- One of two equal uprights that carry a gripper's frame above the plate on a robot's wrist.
- Datum: middle of the foot, x along the upright, z up.
- Plate below, top at z 0, seat from x -60 to 60. It has 5.5 mm holes at x ±45 for M5 screws that stand 11 mm out of it, and 6 mm deep holes for 4 mm dowels at x ±25.
- Frame above, underside at z 80. It has 5.5 mm holes at x -68, 0 and 68 for M5 screws that stand 10 mm out of it, and a 6 mm deep hole for a 4 mm dowel at x 34.
- Neighbours come within 7 mm of the mid-plane on one face and 8.5 mm on the other.
- Load on each upright: 72 N at the frame, square to its face.
- Frame and plate must lie parallel.
- 40 a year.

With both ends held, 72 N bends the upright by 72 × 40 = 2.9 N m. At the foot, less its holes, a 10 mm thickness has about 102 × 10² / 6 = 1700 mm³, so the stress is only 1.7 MPa. The screws set the thickness: an M5 thread in a 10 mm edge has 2.5 mm of metal on each side, and the faces stay at least 2 mm clear of the neighbours.

The foot is 120 mm long to match its seat. The top grows to 152 mm, because the outer frame screws at ±68 need metal beyond them; they get 5.5 mm at the top edge and 2.7 mm at the end of the thread. The ends simply slope between the two.

I mill it from 6061. The whole outline is cut in one set-up, which makes the two edges parallel, and the holes of both edges are then placed from the same milled ends. Threads are 14 mm deep, more than either screw needs. Dowels sit 7 mm deep and stand out 5. Tumbling takes off the burrs.

The model, in build123d:

```python
"""Web. Stands between robot plate and frame; z = 0 is its foot."""

from build123d import *

M5 = (5, 0.8, 4.2, 5.5, 8.5, 5, 4)
LEAD_IN = 0.3
WEB_T = 10
WEB_H = 80
WEB_TOP_L = 152
WEB_TOP_SCREWS = (-68, 0, 68)
WEB_FOOT_SCREWS = (-45, 45)
WEB_TOP_PIN = 34
WEB_FOOT_PINS = (-25, 25)
WEB_PIN_D = 4
WEB_PIN_SET = 7
WEB_THREAD = 14
WEB_DRILLED = 18
PIN_ROOM = 1  # under the end of a dowel
PLATE_SIZE = 120
DOWNWARD = Rot(X=180)
BELOW = (Align.CENTER, Align.CENTER, Align.MAX)

with BuildPart() as web:
    with BuildSketch(Plane.XZ):
        Polygon((-PLATE_SIZE / 2, 0), (PLATE_SIZE / 2, 0), (WEB_TOP_L / 2, WEB_H), (-WEB_TOP_L / 2, WEB_H), align=None)
    extrude(amount=WEB_T / 2, both=True)
    for edge, screws, pins in ((Pos(0, 0, WEB_H), WEB_TOP_SCREWS, [WEB_TOP_PIN]), (DOWNWARD, WEB_FOOT_SCREWS, WEB_FOOT_PINS)):
        with Locations(edge):
            with Locations(*[(x, 0) for x in screws]):
                CounterSinkHole(M5[0] / 2, M5[0] / 2 + LEAD_IN, WEB_THREAD, 90)
                Cylinder(M5[2] / 2, WEB_DRILLED, align=BELOW, mode=Mode.SUBTRACT)
            with Locations(*[(x, 0) for x in pins]):
                CounterSinkHole(WEB_PIN_D / 2, WEB_PIN_D / 2 + LEAD_IN, WEB_PIN_SET + PIN_ROOM, 90)

result = web.part
```
